Please design the slider that carries a cam roller and takes the thrust of its spring. Heights are from the roller's axis, positive away from the cam.

The roller is 6 mm in diameter and 5 mm long, on a loose 2 × 8 mm dowel pin. The spring is 12.4 mm outside with 2.1 mm wire, and bears 2.5 mm above the axis. It pushes with 112 N at rest and 256 N after 3.2 mm of lift. The cam adds up to about 100 N sideways.

The slider runs in a moulded channel, 16.45 mm wide across the cam (its draft narrows it to 16.18 mm at the closed end) and 12.95 mm along its shaft. At full lift the channel ends 6 mm above the axis. On the crest the cam's surface passes 3 mm below it; at rest the cam's lobe, 4.5 mm to one side, rises to 1.4 mm below it. Pin, roller and spring must go in without fasteners. Quantity: 100,000 a year, each for 20,000 operations.

A block of 16 × 12.6 mm fills the channel with a running fit and resists the sideways push over its width. All its features face up or down, so it is pressed and sintered, then hardened and filled with oil.

The roller stands in a 5.3 × 6.6 mm slot that runs through the block. Its pin lies in a groove open toward the cam and closed at both ends. Spring and cam press the pin home, and the closed ends keep it from wandering, so nothing has to be riveted.

Above, a cup 2.5 mm deep centres the spring. Its 12.7 mm diameter is larger than the block's 12.6 mm, so a full rim is impossible. The cup is opened by 8.6 mm on both broad sides, and the solid corners hold the coil.

The block reaches from 1 mm below the axis to 5 mm above it. That leaves 2 mm to the cam on its crest, but only 0.4 mm to the lobe beside the roller at rest, and 1 mm to the channel's end.

CAD program (build123d, mm):

```python
"""Plunger. A slider with a slot for the roller, a blind groove for its axle below, and the spring's cup above; the origin is on the axle."""

from build123d import *

PLAY = 0.1
FIT = 0.3
ROLLER_D = 6
ROLLER_L = 5
AXLE_D = 2
AXLE_L = 8
PLUNGER_W, PLUNGER_L, PLUNGER_SEAT, CUP_H, CUP_GAP = 16, 12.6, 2.5, 2.5, 8.6
COIL_D = 12.4


def plunger_outline():
    with BuildSketch() as outline:
        RectangleRounded(PLUNGER_L, PLUNGER_W, 0.5)
    return outline.sketch


def roller_slot():
    with BuildSketch() as slot:
        RectangleRounded(ROLLER_L + FIT, ROLLER_D + 2 * FIT, 0.3)
    return slot.sketch


def cup_outline():
    """The spring's seat, open on both broad sides."""
    with BuildSketch() as cup:
        Circle((COIL_D + FIT) / 2)
        Rectangle(2 * PLUNGER_L, CUP_GAP)
    return cup.sketch


with BuildPart() as plunger:
    with BuildSketch(Plane.XY.offset(-AXLE_D / 2)):
        add(plunger_outline())
        add(roller_slot(), mode=Mode.SUBTRACT)
    extrude(amount=AXLE_D / 2 + PLUNGER_SEAT + CUP_H)
    with BuildSketch(Plane.XY.offset(PLUNGER_SEAT)):
        add(cup_outline())
    extrude(amount=CUP_H, mode=Mode.SUBTRACT)
    with BuildSketch(Plane.YZ):
        with Locations((0, AXLE_D / 2)):
            SlotOverall(2 * AXLE_D, AXLE_D + PLAY, rotation=90, align=(Align.MAX, Align.CENTER))
    extrude(amount=(AXLE_L + FIT) / 2, both=True, mode=Mode.SUBTRACT)

result = plunger.part
```
